This outer shell of a prosthetic arm joins the wrist coupling to an inner socket on the wearer's limb, and covers the electronics between them. Depths run from the wrist plane toward the elbow, angles from the thumb side: a bonded ring, 45 mm across, lies at 7.5 to 35.5 mm, with a 3.2 mm clocking hole at radius 18.5 mm and 52°; a 10 mm button, which must lie sunk, sits at 29.5 mm and 170° with its flat face 25.6 mm from the axis; a 10 mm charge socket and a slide switch face 180° at 82 and 97 mm. The inner socket has collars of 71.6 mm at 135 to 142 mm and 75.6 mm at 174 to 185 mm, with M3 inserts at 178.5 mm and 45°, 135°, 225° and 315°; the hand brings 75 N sideways 139 mm beyond the wrist plane, 225 N pull and 2.7 N m twist, and 300 a year each follow one limb.

Every socket differs, so it is printed in PA12 without tools. Below the ring the wall is about 1.8 mm, thinning to 1.65 mm some 55 mm deep. Where the shell is slimmest, 38 mm deep, 75 N × 177 mm on a section modulus of about 3,700 mm³ gives 3.6 MPa.

Two bores of 72 and 76 mm take the inner socket's collars. Their middles are 41 mm apart, so the far one carries 75 × 278 / 41 = 510 N and the near one 585 N. Between them the wall stands clear.

The ring drops into a 45.4 mm bore and stands on a ledge. A 3 mm peg clocks it; if the bond gave nothing, the peg would see 2,700 / 18.5 = 146 N, or 21 MPa in shear. The button's hole is 10.8 mm wide. A plain wall round it wouldn't keep sleeves off the button, whose edge would stand up to 0.3 mm proud on the wrist side. So the hole has a raised rim, 15 mm across, with its flat face 26 mm from the axis: that sinks the button by at least 0.4 mm. Toward the elbow the rim runs out into the wall, which stands higher there. The switch window flares outward for a fingertip. Four flat spots seat the M3 heads, which share the 225 N pull.

The part in build123d (millimetres):

```python
"""Forearm socket. Both sockets are one-offs, sized to their wearer's limb.

Origin on the axis in the wrist plane, X toward the thumb side, Z toward the hand: depths are negative.
"""

from math import cos, radians, sin
from build123d import *

ADD = Mode.ADD
CUT = Mode.SUBTRACT


def polar(r, angle):
    return r * cos(radians(angle)), r * sin(radians(angle))


WRIST_HEIGHT = 262
PRINT_PLAY = 0.2
COUPLING_BOTTOM = -31
COUPLING_TURN = 80
RETAINER_THICKNESS = 3
RETAINER_Z = COUPLING_BOTTOM + RETAINER_THICKNESS / 2
BUTTON_D = 10
BUTTON_RIM_D, BUTTON_RIM_FACE = 15, 26  # stands 0.4 above the button's face, and keeps sleeves off it
RING_D = 45
RING_BOTTOM = -35.5
RING_PEG = polar(18.5, -28)
RING_PEG_D = 3
SOCKET_END, SOCKET_WALL = -185, 1.8
SOCKET_PROFILE = [(24.2, -8), (26.8, -38), (33, -83), (38.8, -138), (40, SOCKET_END)]
LINER_SEATS = [(36, (-142, -135)), (38, (SOCKET_END, -174))]  # radius and span of the two seats that take the bending between the sockets
SOCKET_SCREW_R, SOCKET_SCREW_Z, SOCKET_SCREW_ANGLES = 39.8, -178.5, (45, 135, 225, 315)  # they free the inner socket, and with it the battery
JACK_X = -28.2
JACK_Z = -82
PANEL_LEAN = 7.7
MAIN_SWITCH_AT = (-15, 0, -4.2)


def both(half):
    return -half, half


def profile(plane, corners):
    """A closed outline through corners (u, v) or (u, v, radius)."""
    with BuildSketch(plane) as sketch:
        with BuildLine():
            Polyline(*[c[:2] for c in corners], close=True)
        make_face()
        for u, v, radius in [c for c in corners if len(c) == 3]:
            fillet(sketch.vertices().sort_by_distance((u, v, 0))[0], radius)
    return sketch.sketch


def turned(corners, mode=ADD):
    """An outline in (r, z), revolved about Z."""
    revolve(profile(Plane.XZ, corners), Axis.Z, mode=mode)


def oblong(u, v, radius):
    return [(u[0], v[0], radius), (u[1], v[0], radius), (u[1], v[1], radius), (u[0], v[1], radius)]


def brick(x, y, z, mode=ADD):
    with Locations((x[0], y[0], z[0])):
        Box(x[1] - x[0], y[1] - y[0], z[1] - z[0], align=Align.MIN, mode=mode)


def round_y(d, at, y, mode=CUT):
    with Locations((at[0], sum(y) / 2, at[1])):
        Cylinder(d / 2, y[1] - y[0], rotation=(90, 0, 0), mode=mode)


def round_z(d, at, z, mode=CUT):
    with Locations((*at, sum(z) / 2)):
        Cylinder(d / 2, z[1] - z[0], mode=mode)


PANEL = Pos(JACK_X, 0, JACK_Z) * Rot(0, PANEL_LEAN - 90, 0)
MAIN_SWITCH = PANEL * Pos(MAIN_SWITCH_AT) * Rot(0, 0, 90)
SOCKET_SCREWS = [Rot(0, 0, angle) * Pos(SOCKET_SCREW_R, 0, SOCKET_SCREW_Z) * Rot(0, 90, 0) for angle in SOCKET_SCREW_ANGLES]

seat, (_, top) = RING_D / 2 + PRINT_PLAY, SOCKET_PROFILE[0]
with BuildPart() as socket:
    with BuildSketch(Plane.XZ):
        with BuildLine():
            outside = Spline(*SOCKET_PROFILE)
            inside = Spline(*[(r - SOCKET_WALL, z) for r, z in SOCKET_PROFILE[1:]])
            Polyline(outside @ 0, (seat, top), (seat, RING_BOTTOM), (seat - 1.5, RING_BOTTOM), (seat - 1.5, RING_BOTTOM - 1.5), inside @ 0)
            Line(outside @ 1, inside @ 1)
        make_face()
    revolve(axis=Axis.Z)
    for r, (low, top) in LINER_SEATS:
        turned([(r + 0.6, low - 1), (r, low + 0.5), (r, top), (r + 1.4, top), (r + 1.4, low - 1)])
    brick(both(50), both(50), (-WRIST_HEIGHT, SOCKET_END), CUT)
    with Locations(PANEL):
        round_z(11.5, (0, 0), (0, 8))
    extrude(profile(Plane(MAIN_SWITCH).offset(5), oblong(both(6), both(3), 2)), 5, dir=Plane(MAIN_SWITCH).z_dir, taper=-25, mode=CUT)
    with Locations(Rot(0, 0, COUPLING_TURN)):
        round_y(BUTTON_RIM_D, (0, RETAINER_Z), (23, BUTTON_RIM_FACE), ADD)  # starts within the wall, clear of the ring's bore
        round_y(BUTTON_D + 0.8, (0, RETAINER_Z), (20, 30))
        round_z(9, RING_PEG, (RING_BOTTOM - 2.5, RING_BOTTOM), ADD)
        round_z(RING_PEG_D, RING_PEG, (RING_BOTTOM, RING_BOTTOM + 3), ADD)  # clocks the ring and takes its torque
    with Locations(*SOCKET_SCREWS):
        round_z(3.3, (0, 0), (-3, 0))
        round_z(6.2, (0, 0), (0, 3))

result = socket.part
```
